This gear takes a motor's drive to the hollow input of a reducer, which turns a robot arm on its base.

Datum: the end face of the reducer's input.
- Input: a spigot 79.96 mm across and 4 mm high, with six M6 threads, 13 mm deep, on a 96 mm circle. The face is 112 mm across.
- A fixed tube, 70 mm across, passes through the middle.
- Motor pinion: module 2, 24 teeth, 20°, each tooth thinned by 0.08 mm. It lies 124 mm off the axis and spans 2 to 30 mm above the datum.
- The housing's roof is 34 mm above the datum.
- Peak torque at this gear is 111 N m, at up to 1,020 rpm, in oil.
- The gear turns 35 times per turn of the arm. Play in this mesh may move a load 2 m out by 0.2 mm.
- 50 a year.

The 124 mm centre distance and the 24-tooth pinion call for 100 teeth of module 2. Peak tooth force is 111 / 0.1 = 1.1 kN, which a 20 mm wide rim of case-hardened 16MnCr5 carries easily. The rim runs from 8 to 28 mm above the datum, inside the pinion's width and 6 mm below the roof.

The teeth are hobbed before hardening, and only bore and seating face are ground after it. The quench can add 0.1 % to the size and put the gear 0.1 mm out of round, so each tooth is thinned by 0.16 mm. With the pinion's 0.08 mm the backlash is 0.24 mm. At the load that is 0.24 / 100 / 35 × 2,000 = 0.14 mm.

The 80 mm bore centres the gear on the spigot. Six M6 screws clamp 20 mm of gear, and their heads sink into 8 mm counterbores. An 8 mm high hub, as wide as the input's face, carries the rim.

The part in FreeCAD (millimetres):

```python
"""Centre gear."""

import math
import FreeCAD as App
import Part
from FreeCAD import Vector

CLEARANCE = 6.6
COUNTERBORE = 11
HUB = 112
MODULE, TEETH, THINNED = 2, 100, 0.08  # thinned: what comes off a tooth, in modules
PINION_WIDTH = 28
UP = Vector(0, 0, 1)


def polar(radius, angle):
    return (radius * math.cos(math.radians(angle)), radius * math.sin(math.radians(angle)))


def half_tooth(radius, pitch_radius, thickness):
    """Half the angle of a 20 degree involute tooth at a radius, in radians."""
    base = pitch_radius * math.cos(math.radians(20))
    involute = [math.tan(a) - a for a in (math.acos(min(base / r, 1)) for r in (pitch_radius, radius))]
    return thickness / (2 * pitch_radius) + involute[0] - involute[1]


def toothed(flank, count, spot):
    """A wheel's outline. flank: (radius, half angle) from root to tip; spot places a radius and an angle."""
    edges = []
    for k in range(count):
        rise, fall, onward = (
            [spot(r, 2 * math.pi * n / count + side * a) for r, a in flank]
            for n, side in ((k, -1), (k, 1), (k + 1, -1))
        )
        edges += [
            Part.Arc(*rise).toShape(),
            Part.LineSegment(rise[-1], fall[-1]).toShape(),
            Part.Arc(*fall[::-1]).toShape(),
            Part.LineSegment(fall[0], onward[0]).toShape(),
        ]
    return Part.Wire(edges)


BOLT_RADIUS, BOLT_COUNT, GRIP = 48, 6, 20
CENTRE_BORE = 80
HUB_END = 8
EDGE = 0.4

# The toothed rim; a tooth stays on +x
pitch = MODULE * TEETH / 2
root = pitch - 1.25 * MODULE
tip = MODULE * (TEETH / 2 + 1)
flank = [(r, half_tooth(r, pitch, (math.pi / 2 - THINNED) * MODULE)) for r in (root, pitch, tip + 0.2)]
wheel = toothed(flank, TEETH, lambda r, a: Vector(r * math.cos(a), r * math.sin(a), HUB_END))
teeth = Part.Face(wheel).extrude(Vector(0, 0, PINION_WIDTH - HUB_END))

# The blank is turned half a tooth, so that its seam falls in a gap
blank = Part.makeCylinder(tip, PINION_WIDTH)
blank.rotate(Vector(0, 0, 0), UP, 180 / TEETH)
rim = teeth.common(blank)

# Hub and bore
gear = rim.fuse(Part.makeCylinder(HUB / 2, HUB_END))
gear = gear.cut(Part.makeCylinder(CENTRE_BORE / 2, PINION_WIDTH + 2, Vector(0, 0, -1)))

# The corners of the hub and the bore are broken
corners = [(HUB / 2, 0), (CENTRE_BORE / 2, 0), (CENTRE_BORE / 2, PINION_WIDTH)]
broken = [
    e for e in gear.Edges
    if isinstance(e.Curve, Part.Circle)
    and any(abs(e.Curve.Radius - r) < 1e-4 and abs(e.Vertexes[0].Z - z) < 1e-4 for r, z in corners)
]
gear = gear.makeChamfer(EDGE, broken)

# Counterbored screw holes
holes = []
for k in range(BOLT_COUNT):
    x, y = polar(BOLT_RADIUS, 360 * k / BOLT_COUNT)
    holes.append(Part.makeCylinder(CLEARANCE / 2, GRIP + 2, Vector(x, y, -1)))
    holes.append(Part.makeCylinder(COUNTERBORE / 2, PINION_WIDTH - GRIP + 1, Vector(x, y, GRIP)))
gear = gear.cut(holes)

result = gear
Part.show(result)
```
